Each of a drone's four motors stands on a ring that glows in the team colour. Datum: motor axis, z up from the craft's middle plane, x outboard, mm.

The seat's pocket has radius 10.4 at its top edge, z 3.9, and a ledge at z 1.2. A light board lies below with its top at z −0.6. A key 1.9 wide stands outboard from radius 9.5, up to z 2.3. The motor's base, 16 across and 3 high, sits at z 2.5. Three M2 screws on a 12 circle (0, 120, 240°) clamp it from below through ring and board. Its edge is scooped at ±60°, radius 4.2 about a point at 8.3. The bell, 17.6 across, turns above z 6.2, and the propeller's hub above z 7.

A 6.6 wide plug passes inboard, and cooling air through two 4.4 holes at radius 6.7, ±57°. Peak torque is 9 mN m. 200,000 a year.

Light must pass through the same piece that carries the motor, so it is milky polycarbonate: it diffuses the LEDs and stays firm under screw clamp. It is injection moulded, with the parting hidden under the lip.

A 1.1 mm floor lies under the motor. Three spacers, 2 mm long, run from it to the light board around the screws, so the clamp goes straight down and not through the LEDs. The lip, 22.4 mm across, stands 0.1 mm above the seat's edge and rises to z 6.5, half a millimetre under the hub. Its bore clears the bell by about 0.5 mm.

Three short ribs centre the motor's base with 0.05 mm of play, and two pins in its scoops set the angle. A slot over the key sets the ring's own angle. The floor has a 7.8 mm notch for the plug and the two air holes.

The model, in CadQuery:

```python
"""Light ring."""

import math
import cadquery as cq

DRAFT = 1
SCREW_CLEAR = 2.2
SEAT_TOP = 3.9
POCKET_R = 10.4
SEAT_FLOOR = -2.9
SEAT_T = 1.5
KEY_W = 2
KEY_UPPER_AT = 9.5
BOSS_R = 2.1
MOTOR_Z = 2.5
BASE_R = 8
MOTOR_HOLES_R = 6
RING_R, RING_BORE, RING_TOP, RING_FLOOR = 11.2, 9.2, 6.5, 1.1
LIGHT_T = 0.8
LIGHT_Z = SEAT_FLOOR + SEAT_T
WIRE_GAP, WIRE_GAP_AT = 7.8, -5  # the motor's 6.6 mm plug goes nose first through ring, light board and seat
VENT_AT, VENT_D, VENT_ANGLE = 6.7, 4.4, 57  # cooling air passes seat, light board and ring, the motor and the hub
PILOT_H, CLOCK_AT, CLOCK_D, CLOCK_ANGLE = 1.4, 7.6, 1.3, 85  # three ribs centre the motor's base in the ring, and two pins clock it


def polar(radius, angle):
    return radius * math.cos(math.radians(angle)), radius * math.sin(math.radians(angle))


def level(z):
    return cq.Workplane("XY", origin=(0, 0, z))


def posts(places, radius, start, end, draft=DRAFT):
    """Round bosses or core pins, narrowing from start to end."""
    height = abs(end - start)
    tip = radius - height * math.tan(math.radians(draft))
    low, high = (radius, tip) if end > start else (tip, radius)
    post = cq.Solid.makeCone(low, high, height)
    return level(min(start, end)).pushPoints(places).eachpoint(lambda loc: post.moved(loc), True)


def wire_gap(width, reach, start, height):
    """A notch on the inboard side of a motor's axis, out to the radius reach."""
    return (
        level(start)
        .box(12, width, height, centered=(False, True, False))
        .edges("|Z")
        .fillet(1)
        .translate((WIRE_GAP_AT - 12, 0, 0))
        .intersect(level(start).circle(reach).extrude(height))
    )


MOTOR_HOLES = [polar(MOTOR_HOLES_R, a) for a in (0, 120, 240)]
VENTS = [polar(VENT_AT, side * VENT_ANGLE) for side in (-1, 1)]

under, lip, pilot = MOTOR_Z - RING_FLOOR, SEAT_TOP + 0.1, BASE_R + 0.05
rib = (
    cq.Workplane("XZ")
    .polyline([
        (pilot, MOTOR_Z),
        (RING_BORE + 0.3, MOTOR_Z),
        (RING_BORE + 0.3, MOTOR_Z + PILOT_H + 0.6),
        (pilot + 0.02, MOTOR_Z + PILOT_H - 0.6),
    ])
    .close()
    .revolve(360, (0, 0), (0, 1))
    .intersect(level(MOTOR_Z).center(RING_R / 2, 0).rect(RING_R, 3.8).extrude(RING_TOP - MOTOR_Z, taper=DRAFT))
)

ring = (
    cq.Workplane("XZ")
    .polyline([
        (0, under),
        (POCKET_R - 0.5, under),
        (POCKET_R - 0.2, under + 0.3),
        (POCKET_R - 0.15, lip),
        (RING_R, lip),
        (RING_R - 0.1, RING_TOP),
        (RING_BORE + 0.1, RING_TOP),
        (RING_BORE, MOTOR_Z),
        (0, MOTOR_Z),
    ])
    .close()
    .revolve(360, (0, 0), (0, 1))
    .faces(">Z")
    .edges(cq.selectors.RadiusNthSelector(-1))
    .fillet(0.6)
)
ring = ring.union(posts(MOTOR_HOLES, BOSS_R, under, LIGHT_Z + LIGHT_T))  # spacers
for angle in (0, 120, 240):
    ring = ring.union(rib.rotate((0, 0, 0), (0, 0, 1), angle))

pins = [polar(CLOCK_AT, side * CLOCK_ANGLE) for side in (-1, 1)]
ring = ring.union(posts(pins, CLOCK_D / 2, MOTOR_Z, MOTOR_Z + PILOT_H - 0.5))
ring = ring.union(posts(pins, CLOCK_D / 2 - 0.02, MOTOR_Z + PILOT_H - 0.5, MOTOR_Z + PILOT_H, 30))

key = level(under).center(KEY_UPPER_AT + 0.9, 0).rect(2, KEY_W + 0.1).extrude(MOTOR_Z - 0.1 - under, taper=3)
result = (
    ring.cut(key)
    .cut(wire_gap(WIRE_GAP, RING_BORE - 0.1, -2, MOTOR_Z + 2))
    .cut(level(-2).pushPoints(MOTOR_HOLES).circle(SCREW_CLEAR / 2).extrude(MOTOR_Z + 2))
    .cut(level(-2).pushPoints(VENTS).circle(VENT_D / 2).extrude(MOTOR_Z + 2))
)
```
